When a breaker opens under a short circuit, the arc's end must leave the moving contact arm and travel to the back of a stack of splitter plates. Design the rail it runs on, at the arm's own potential. The datum is the rear end of the bimetal strip, at its underside and on its middle line; the rail is joined to the strip under its last 3 mm, where it is 4.4 mm wide. The open arm's tip stands 22.1 mm in front of the datum and 9.4 mm below. The last splitter plate's rear face is 5.5 mm in front, and the plates extend from 26 to 39.5 mm below. A case wall stands 3.2 mm in front of the datum, behind the rail's lower part. Ceramic tiles limit the width to 5.5 mm left and 2.6 mm right of the middle line. Up to 4.5 kA flows for milliseconds. 2,000,000 are needed yearly.

The arc's end needs one unbroken path from the arm to the last splitter plate. I fold a single strip: from the braze joint it slopes forward to a blunt nose, turns back along a second slope and drops behind the plates.

The nose stands about 2.3 mm behind the open arm's tip, close enough for the arc to jump across. The lower leg stands 1.4 mm behind the last plate, so one more short arc burns there. It also has 0.1 mm to the case wall, which backs it.

The strip is 7.6 mm wide and clears each tile by 0.25 mm, so the arc can't easily slip past its edges. At the joint it lies flat under the strip for 3.4 mm.

I choose 0.8 mm steel, which stands the arc's heat better than brass, and plate it with copper so that the arc runs easily. A progressive die blanks and bends it, with inside radii of one thickness.

CAD program (CadQuery, mm):

```python
"""Arc runner.

x points to the back, y up and z to the right; the brief's datum is at (1, 20.5, 4.1).
"""

from math import hypot
import cadquery as cq

# middle line, from the lower end to the joint
PATH = [(-2.7, -17.3), (-2.7, 1), (-18.4, 9), (-18.4, 13.5), (-2.7, 20.1), (0.9, 20.1)]
THICKNESS = 0.8
RADIUS = 0.8  # inside of the bends
SPAN = (-1.15, 6.45)  # z from, to


def side(path, offset):
    """The path moved to its left by offset, with sharp corners."""
    points = [cq.Vector(*point) for point in path]
    normals = [cq.Vector(a.y - b.y, b.x - a.x).normalized() for a, b in zip(points, points[1:])]
    before, after = normals[:1] + normals, normals + normals[-1:]
    moved = [p + (m + n) * (offset / (1 + m.dot(n))) for p, m, n in zip(points, before, after)]
    return [(p.x, p.y) for p in moved]


def standing_at(corners):
    """Picks the edges along z that stand on the corners."""
    return lambda edge: any(hypot(edge.Center().x - x, edge.Center().y - y) < 1e-3 for x, y in corners)


left = side(PATH, THICKNESS / 2)
right = side(PATH, -THICKNESS / 2)

# the first bend turns left, the other three turn right
inner = [left[1], *right[2:5]]
outer = [right[1], *left[2:5]]

result = (
    cq.Workplane("XY", origin=(0, 0, SPAN[0]))
    .polyline(left + right[::-1])
    .close()
    .extrude(SPAN[1] - SPAN[0])
    .edges("|Z")
    .filter(standing_at(inner))
    .fillet(RADIUS)
    .edges("|Z")
    .filter(standing_at(outer))
    .fillet(RADIUS + THICKNESS)
)
```
